Forty of these are needed a year, two for each indoor robot. The rail runs fore and aft under the deck, between two upright posts of 20 x 20 mm whose centres are 392 mm apart. Flat gussets tie it to the posts on its inner side, with M5 screws 14 and 38 mm from each end. A steel crossmember that carries a tall mast lies on top, held by M5 screws 123 and 247 mm from the front end. A sheet guard hangs on the outer side by M4 screws 58 and 158 mm from that end. The mast can put 58 N m fore and aft into the pair of rails before the robot tips.

Three faces need threads at different places, so I use 20 x 20 slotted profile in 6063-T6 and let slot nuts supply them. The rail is then only sawn to 372 mm, the gap between the posts, with no drilling. The nuts slide to meet the holes of gussets, guard and crossmember.

Each rail takes 29 N m as a pair of forces, 29,000 / 124 = 234 N, at the two crossmember screws. The posts react with 78 N, which bends the rail by 78 x 125 = 9.8 N m. With a section modulus of about 720 mm³ that is 14 MPa, so the small section is ample. The ends stay plain, because the gussets make the joint.

The model, in OpenSCAD:

```openscad
// Long rail.

$fn = 96;

PROFILE = 20;
SLOT_W = 6.2;
SLOT_LIP = 1.8;
SLOT_DEPTH = 6.5;
CORE_D = 4.2;
POST_SPAN = 392;
LONG_RAIL_L = POST_SPAN - PROFILE;
eps = 0.01;

// Corners that are symmetric about u = 0, from those of the half at +u.
function mirrored(half) =
    concat(half, [for (i = [len(half) - 1 : -1 : 0]) [-half[i][0], half[i][1]]]);

// The outline of the 20 x 20 profile, slot by slot.
module profile() {
    edge = PROFILE / 2;
    lip = PROFILE / 2 - SLOT_LIP;
    floor_v = PROFILE / 2 - SLOT_DEPTH;
    side = mirrored([
        [edge - 1, edge], [SLOT_W / 2, edge], [SLOT_W / 2, lip],
        [5.5, lip], [5.5, 6.6], [2.4, floor_v]
    ]);
    polygon([
        for (d = [[1, 0], [0, 1], [-1, 0], [0, -1]], p = side)
            [p[0] * d[0] - p[1] * d[1], p[0] * d[1] + p[1] * d[0]]
    ]);
}

module bar() {
    difference() {
        linear_extrude(height = LONG_RAIL_L) profile();
        translate([0, 0, -eps])
            cylinder(h = LONG_RAIL_L + 2 * eps, d = CORE_D);
    }
}

bar();
```
